- Axle for one planet gear of a servo gearbox, and the inner raceway of its needle cage (K10×13×16).
- 900 a year, three per gearbox.
- Datum: floor of the front hole, z = 0. The pin goes in from the rear and may not stand out past z 33.
- Front cheek: blind hole 9.97 mm, z 0–7, with a 4 mm vent in its floor.
- Open gap for gear and washers: z 7–26.2.
- Rear cheek: through hole 10.47 mm, z 26.2–33.
- Load: 850 N across the gap at rated torque, 1,310 N at peak, in both directions.
- Runs in grease; must stay put without locking parts.

Needles roll directly on this pin, so it is 100Cr6, turned, through-hardened and ground to h5.

The raceway is 10 mm and the last 6 mm are 10.5 mm. The raceway therefore passes freely through the rear hole, and each end grips only in its own cheek, by 0.03 mm. A plain pin would be dragged through one press fit to reach the other, and its raceway could be scored. Both diameters are plunge-ground together, which keeps them concentric.

The nose tapers to 8.6 mm over 2 mm to find the blind hole, whose floor sets the depth. The length of 33 mm ends flush with the rear cheek. Bending is at most 1,310 × 19.2 / 4 / 98 = 64 MPa, so the needle cage sets the diameter, not strength.

The model, in build123d:

```python
"""Output pin."""

from build123d import *

LEAD_IN = 0.5
PIN_D = 10
OUTPUT_PIN_LENGTH, OUTPUT_PIN_END_D, OUTPUT_PIN_END = 33, 10.5, 6  # its raceway passes freely through the rear cheek
PIN_NOSE_D = 8.6
PIN_NOSE = 2


def profile(outside, inside=None):
    """A turned piece's outside and inside, front to rear, from corners (diameter, z) or (diameter, z, chamfer)."""
    inside = inside or [(0, outside[0][1]), (0, outside[-1][1])]
    loop, sides = outside + inside[::-1], ([], [])
    for k, corner in enumerate(loop):
        here, points = Vector(corner[0] / 2, corner[1]), []
        for other in (loop[k - 1], loop[(k + 1) % len(loop)]) if len(corner) == 3 else ():
            point = here + (Vector(other[0] / 2, other[1]) - here).normalized() * corner[2]
            points.append((round(2 * point.X, 3), round(point.Y, 3)))
        sides[k >= len(outside)].extend(points or [corner])
    return sides[0], sides[1][::-1]


def half_section(outside, inside):
    with BuildSketch(Plane.XZ) as section:
        with BuildLine():
            Polyline([(d / 2, z) for d, z in outside + inside[::-1]], close=True)
        make_face()
    return section.sketch


def output_pin_profile():
    step = OUTPUT_PIN_LENGTH - OUTPUT_PIN_END
    return profile([(PIN_NOSE_D, 0), (PIN_D, PIN_NOSE), (PIN_D, step - LEAD_IN), (OUTPUT_PIN_END_D, step), (OUTPUT_PIN_END_D, OUTPUT_PIN_LENGTH, LEAD_IN)])


with BuildPart() as pin:
    revolve(half_section(*output_pin_profile()), Axis.Z)

result = pin.part
```
